- The hinged lid over a floor robot's dust bin. It opens 100° by hand and keeps the bin in if the robot is turned over.
- Datum: z from the floor, y rearward from the body's centre. Sizes in mm.
- Seat: level at z 82.5, inside a round recess of radius 162.2; the robot's top is at z 85. Side edges at x ±96.3.
- Hinge axis: y 34, z 80. Bearings 4.9 across lie outside x ±96 and are 5.5 deep; their tops are open until the fixed top's face plate is glued on over them. Between them a slot through the deck, x ±96.3 and y 28 to 39.3, takes the hinge. The fixed top's edge at y 28 is the open stop.
- Bay below: x ±92, y 34 to 129.5. The closed bin's top is at z 76.2.
- Magnets, 6 across and 3 thick, face a pair in the body at (±64, 138); each pair holds 7 N. The body's pair lies under wells 9.2 across, sunk from the seat to z 80.4.
- Full bin: 0.4 kg, centred at y 84. A soft sponge seal under its front, centred at y 49, pushes it up: 780 mm² squeezed by a quarter, at most about 0.035 MPa, so up to 27 N.
- Open, the free edge can be pushed with 17 N before the robot skids.
- Seen and touched daily. 50,000 a year.

The hard case is not the bin but a hand on the open lid. At the edge, 128 mm from the hinge, 17 N makes 2,180 N mm. The stop works only 6 mm from the axis, so the two pins take about 180 N each: roughly 50 MPa at the root of a 4.6 mm pin. ABS would yield there; PC holds, with little in hand. Pins and lid are one injection moulding.

To carry that force on, a web joins each pin's ear to a deep brace that runs back under the plate. The plate itself is 2.5 mm thick and flush with the top.

A rim 1.4 mm thick stiffens it and ends 0.15 mm above the bin, so it also holds the bin down. Turned over, the bin pulls with 4 N × 50 mm = 200 N mm and its seal pushes with up to 27 N × 15 mm = 405 N mm. That makes 605 N mm, against 14 N × 104 mm = 1,456 N mm from the magnets. These are glued into two round seats under the plate.

The part in CadQuery (millimetres):

```python
"""Lid."""

import math
import cadquery as cq

SIDES = (1, -1)  # left, right
FINE_DRAFT = 0.5
RIB_T = 1.8
PLAY = 0.3  # between mouldings
Z_TOP = 85
FACE_R = 162
FACE_T = 2.5
Z_SEAT = Z_TOP - FACE_T
BIN_HALF = 86
BIN_Y1 = 129
BIN_WALL = 2.2
Z_BIN_RIM = 74
Z_BIN_LUG = 64
LID_HALF = 96
LID_R = FACE_R - 0.1
HINGE_Y = 34
KNUCKLE_R = 5
LID_PIN_D, LID_PIN_L, LID_EAR_T, LID_BRACE_X = 4.6, 5, 3.2, 88.8
LID_MAGNETS, Z_CATCH = [(side * 64, 138) for side in SIDES], 80.4  # two pairs of 7 N
HINGE_Z = Z_TOP - KNUCKLE_R


def polar(radius, angle, centre=(0, 0)):
    return centre[0] + radius * math.cos(math.radians(angle)), centre[1] + radius * math.sin(math.radians(angle))


def block(x0, x1, y0, y1, z0, z1, draft=0):
    """A block drawn from z0 to z1; with draft it narrows toward z1."""
    return (
        cq.Workplane("XY", origin=((x0 + x1) / 2, (y0 + y1) / 2, z0))
        .rect(x1 - x0, y1 - y0)
        .extrude(z1 - z0, taper=draft)
    )


def across(points, x0, x1):
    """A side view (y, z) drawn along x."""
    return cq.Workplane("YZ", origin=(x0, 0, 0)).polyline(points).close().extrude(x1 - x0)


rim_x, rim_y = 2 * (BIN_HALF - 4), BIN_Y1 - 4 - (HINGE_Y + 10)
rim_mid = (BIN_Y1 - 4 + HINGE_Y + 10) / 2
rim_edge = Z_BIN_RIM + BIN_WALL + PLAY / 2
rim = cq.Sketch().rect(rim_x, rim_y).vertices().fillet(8)
rim_inside = cq.Sketch().rect(rim_x - 2.8, rim_y - 2.8).vertices().fillet(8 - 1.4)

# stiffening rim, which also keeps the bin down
lid = (
    cq.Workplane("XY", origin=(0, rim_mid, Z_SEAT))
    .placeSketch(rim)
    .extrude(rim_edge - Z_SEAT, taper=FINE_DRAFT)
)
lid = lid.cut(
    cq.Workplane("XY", origin=(0, rim_mid, rim_edge))
    .placeSketch(rim_inside)
    .extrude(Z_SEAT - rim_edge, taper=FINE_DRAFT)
)

# ribs from knuckle to rim
for x in (-72, -24, 24, 72):
    lid = lid.union(block(x - 0.7, x + 0.7, HINGE_Y - 2, HINGE_Y + 10.7, Z_SEAT, rim_edge + 0.4, FINE_DRAFT))

corner_y = math.sqrt(LID_R**2 - LID_HALF**2)
plate = (
    cq.Workplane("XY", origin=(0, 0, Z_SEAT))
    .moveTo(-LID_HALF, HINGE_Y)
    .lineTo(LID_HALF, HINGE_Y)
    .lineTo(LID_HALF, corner_y)
    .threePointArc((0, LID_R), (-LID_HALF, corner_y))
    .close()
    .extrude(FACE_T)
)

hinge = (HINGE_Y, HINGE_Z)
seat_angle = 180 - math.degrees(math.asin((Z_SEAT - HINGE_Z) / KNUCKLE_R))
knuckle = (
    cq.Workplane("YZ", origin=(-LID_HALF, 0, 0))
    .moveTo(HINGE_Y, Z_SEAT)
    .lineTo(*polar(KNUCKLE_R, seat_angle, hinge))
    .threePointArc(polar(KNUCKLE_R, (seat_angle + 90) / 2, hinge), (HINGE_Y, Z_TOP))
    .close()
    .extrude(2 * LID_HALF)
)
lid = lid.union(plate).union(knuckle)

# the ear is a band round two circles, cut off at the seat
ear_x = LID_HALF - LID_EAR_T
way = math.degrees(math.asin((3.8 - 3.6) / (Z_TOP - HINGE_Z)))
ear = (
    cq.Workplane("YZ", origin=(ear_x, 0, 0))
    .moveTo(*polar(3.6, -way, hinge))
    .lineTo(*polar(3.8, -way, (HINGE_Y, Z_TOP)))
    .lineTo(*polar(3.8, 180 + way, (HINGE_Y, Z_TOP)))
    .lineTo(*polar(3.6, 180 + way, hinge))
    .threePointArc((HINGE_Y, HINGE_Z - 3.6), polar(3.6, -way, hinge))
    .close()
    .extrude(LID_EAR_T)
    .intersect(
        block(ear_x, LID_HALF, 0, 100, HINGE_Z, Z_SEAT)
        .union(block(ear_x, LID_HALF, 0, 100, HINGE_Z, Z_BIN_RIM, FINE_DRAFT))
    )
)

pin = (
    cq.Workplane("YZ", origin=(LID_HALF - 1, 0, 0))
    .center(HINGE_Y, HINGE_Z)
    .circle(LID_PIN_D / 2)
    .extrude(LID_PIN_L + 1)
)

brace = across(
    [
        (HINGE_Y, Z_TOP),
        (HINGE_Y, rim_edge + 0.2),
        (HINGE_Y + 8, Z_BIN_RIM - 1),
        (HINGE_Y + 16, Z_BIN_RIM - 1),
        (HINGE_Y + 80, Z_SEAT - 1),
        (HINGE_Y + 80, Z_TOP),
    ],
    LID_BRACE_X - 1,
    LID_HALF,
).intersect(block(LID_BRACE_X, LID_BRACE_X + RIB_T, 0, LID_R, Z_SEAT, Z_BIN_LUG, FINE_DRAFT))

# it leads the open stop's force from the pin's ear into the brace
back, foot = HINGE_Y + KNUCKLE_R, rim_edge + 0.2
web = across(
    [
        (back, Z_SEAT),
        (back - LID_EAR_T, Z_SEAT),
        (back - LID_EAR_T + 0.1, foot),
        (back - LID_EAR_T / 2, foot),
        (back - 0.05, HINGE_Z - 0.5),
    ],
    LID_BRACE_X + RIB_T / 2,
    LID_HALF,
).intersect(block(LID_BRACE_X, LID_HALF, 0, 100, Z_SEAT, Z_BIN_LUG, FINE_DRAFT))

for part in (ear, pin, brace, web):
    lid = lid.union(part).union(part.mirror("YZ"))

bosses = (
    cq.Workplane("XY", origin=(0, 0, Z_CATCH + 0.1))
    .pushPoints(LID_MAGNETS)
    .circle(8.6 / 2)
    .extrude(Z_SEAT - Z_CATCH - 0.1)
)
magnets = cq.Workplane("XY", origin=(0, 0, Z_CATCH)).pushPoints(LID_MAGNETS).circle(6.1 / 2).extrude(3.1)
lid = lid.union(bosses).cut(magnets)

result = lid
```
